A light column with a navigation lidar on top stands on a mobile robot's mast. This is its foot. Datum: the centre of its underside; x to the rear, in mm.

- Below: a flat bracket with two 5.5 holes at y ±53. Two screw heads, 4 high, stick up from it at x -25, y ±20.
- Above: a tinted tube, 130 outside with a 3 wall, starts at height 55.4 and must be centred. It stands on a foam ring, 124 x 130, squeezed to 1.4, which lies at height 54.
- Inside the tube: a 30 square post on the axis, held by an M8 screw from below and two 6 dowels at x -9, y ±9. It carries the lidar, which must not turn.
- Leads arrive from the rear at a height of about 25 and go up inside the tube at x 30.
- A strap outside the tube is screwed on with M5, at the rear, at height 47.
- Two more M5 screws, 8 long, sit at the same height, at 110 and 250 degrees from the rear. They hold no other part.
- The lidar weighs 0.3 kg. Indoor use, 300 a year.

Nearly every surface here is round about one axis, so the base is turned from aluminium 6061-T6, then drilled, tapped and reamed, and powder-coated with its threads and reamed holes plugged.

It is hollow from below, 94 across and 48 deep. The bracket's screw heads and the leads need that space. The wall is 12 thick, enough for the two M5 threads in its underside.

At the top it widens from 118 to a rim of 130, level with the tube. A spigot of 123.6, 3 high, passes through the foam ring, reaches 1.6 into the tube and centres it with 0.2 of play all round.

The roof is 9 thick. It has a 9 hole for the post's screw, two reamed 6 holes for the dowels that fix the lidar's direction, and a 14 hole for the leads, which enter through a 20 hole in the rear wall.

The rim has an M5 thread for the strap, and two more at 110 and 250 degrees.

The part in FreeCAD (millimetres):

```python
"""Beacon base."""

import FreeCAD as App
import Part
from FreeCAD import Vector
import math

SIDES = (-1, 1)
PITCH = {3: 0.5, 4: 0.7, 5: 0.8, 6: 1, 8: 1.25, 10: 1.5, 12: 1.75}  # metric coarse threads
BEACON_D = 130
BASE_D = 118
BASE_H = 54
BASE_HOLES = 106
BEACON_WAY = 30
RIM_H = 14
RIM_SCREWS = (0, 110, 250)
POST_PINS, POST_PIN = [(-9, -9), (-9, 9)], (6, 12)  # they clock the navigation lidar


def blind_taps(shape, d, depth, at, into):
    """Tapped hole from that point into the face, drilled three pitches deeper."""
    start = at - into  # 1 mm clear of the face
    shape = shape.cut(Part.makeCylinder(d / 2, depth + 1, start, into))
    return shape.cut(Part.makeCylinder((d - PITCH[d]) / 2, depth + 3 * PITCH[d] + 1, start, into))


TUBE_WALL, BASE_ROOF = 3, BASE_H - 6
SPIGOT_R = BEACON_D / 2 - TUBE_WALL - 0.2

r, rim = BASE_D / 2, BEACON_D / 2
profile = [(r - 12, 0), (r, 0), (r, BASE_H - RIM_H - 6), (rim, BASE_H - RIM_H), (rim, BASE_H), (SPIGOT_R, BASE_H), (SPIGOT_R, BASE_H + 2.5),
           (SPIGOT_R - 0.5, BASE_H + 3), (0, BASE_H + 3), (0, BASE_ROOF), (r - 12, BASE_ROOF)]
wire = Part.makePolygon([Vector(x, 0, z) for x, z in profile + profile[:1]])
base = Part.Face(wire).revolve(Vector(0, 0, 0), Vector(0, 0, 1), 360)

base = base.cut(Part.makeCylinder(9 / 2, BASE_H + 3))
base = base.cut(Part.makeCylinder(14 / 2, BASE_H + 3, Vector(BEACON_WAY, 0, 0)))
for x, y in POST_PINS:
    base = base.cut(Part.makeCylinder(POST_PIN[0] / 2, BASE_H + 3, Vector(x, y, 0)))
base = base.cut(Part.makeCylinder(20 / 2, r + 1, Vector(0, 0, 23), Vector(1, 0, 0)))  # the leads come in here, from the rear
for angle in RIM_SCREWS:
    out = Vector(math.cos(math.radians(angle)), math.sin(math.radians(angle)), 0)
    base = blind_taps(base, 5, 10, out * rim + Vector(0, 0, BASE_H - RIM_H / 2), out * -1)
for s in SIDES:
    base = blind_taps(base, 5, 10, Vector(0, s * BASE_HOLES / 2, 0), Vector(0, 0, 1))

result = base.removeSplitter()
Part.show(result)
```
